- Ties two landing legs of a drone together along one side, and carries two sensors.
- Datum: rail's middle, x along it, z up.
- Legs: 45 mm tubes whose axes cross the rail's axis at x = ±539.8. Going down, they run 230 mm outward along x and 99 mm sideways for every 597 mm of height.
- Sensors on top at x = ±387: saddles shaped for a 40 mm round tube, two M4 screws 30 mm either side, and a 3 mm lead at the centre.
- The leads come out of the legs at the rail's ends and must be protected on their way.
- From below, a 12 mm brace from each leg aims at the rail's axis at x = ±350 and, being slanted, meets its skin at about x = ±380. On one of the two rails, two 12 mm stays also aim at x = ±370 and meet the skin at about x = ±352.
- Load: in a hard landing the legs splay and pull with up to 730 N.
- Rain, mud, knocks during loading.
- 60 a year.

The sensors' saddles ask for a 40 mm round, and their leads need a covered way from the legs. A 6061 tube does both. With a 1.5 mm wall it has about 180 mm² of metal, so 730 N gives under 5 MPa even at the holes. The saddles set the diameter, not the pull.

It is sawn from stock and coped at both ends to the 45 mm legs. The copes follow the legs' slant in both directions, so the tube meets each leg closely all round and the weld has no wide gap to fill.

On top, each sensor has a 10 mm hole for its lead between two 6 mm holes for M4 rivet nuts, because nobody can hold a nut inside. These are countersunk 0.4 mm deeper than the nut's flat head needs. On a 40 mm round the edges of a 7 mm head would otherwise stand about 0.3 mm proud and lift the saddle.

The part in build123d (millimetres):

```python
"""Upper rail."""

from build123d import *

UNDER_TOP = (Align.CENTER, Align.CENTER, Align.MAX)
RIVET_NUT_D = 6
RIVET_NUT_HEAD = 7
LEG_D = 45
RAIL_D = 40
RAIL_WALL = 1.5
LEG_CORNERS = [(320, -503, 855), (455, -503, 855), (685, -602, 258), (705, -710, 13), (450, -520, 92)]
UPPER_RAIL_Z = 635
CAMERA_X = 387
LEAD_HOLE_D = 10
RAIL_SINK = 0.4
SENSOR_SCREW_X = 30
LEG_WAY = (Vector(LEG_CORNERS[2]) - Vector(LEG_CORNERS[1])).normalized()


def on_leg(z):
    """The middle of the leg at the rail's +x end, in the drone's coordinates: z is the height above the ground."""
    top = Vector(LEG_CORNERS[1])
    return top + LEG_WAY * ((z - top.Z) / LEG_WAY.Z)


def flipped(point, x=1, y=1):
    return Vector(point.X * x, point.Y * y, point.Z)


RAIL_END = on_leg(UPPER_RAIL_Z)


def upper_rail_holes():
    return [(s * CAMERA_X + x, d) for s in (1, -1) for x, d in ((0, LEAD_HOLE_D), (-SENSOR_SCREW_X, RIVET_NUT_D), (SENSOR_SCREW_X, RIVET_NUT_D))]


half = RAIL_END.X
way = LEG_WAY
holes = upper_rail_holes()

with BuildPart() as rail:
    Cylinder(RAIL_D / 2, 2 * half, rotation=(0, 90, 0))
    Cylinder(RAIL_D / 2 - RAIL_WALL, 2 * half, rotation=(0, 90, 0), mode=Mode.SUBTRACT)
    for s in (1, -1):
        with Locations(Plane((s * half, 0, 0), z_dir=flipped(way, s))):
            Cylinder(LEG_D / 2, 4 * LEG_D, mode=Mode.SUBTRACT)
    for x, d in holes:
        with Locations((x, 0, RAIL_D / 2)):
            if d == RIVET_NUT_D:
                CounterSinkHole(d / 2, RIVET_NUT_HEAD / 2 + RAIL_SINK, RAIL_D / 2, counter_sink_angle=90)
            else:
                Cylinder(d / 2, RAIL_D / 2, align=UNDER_TOP, mode=Mode.SUBTRACT)

result = rail.part
```
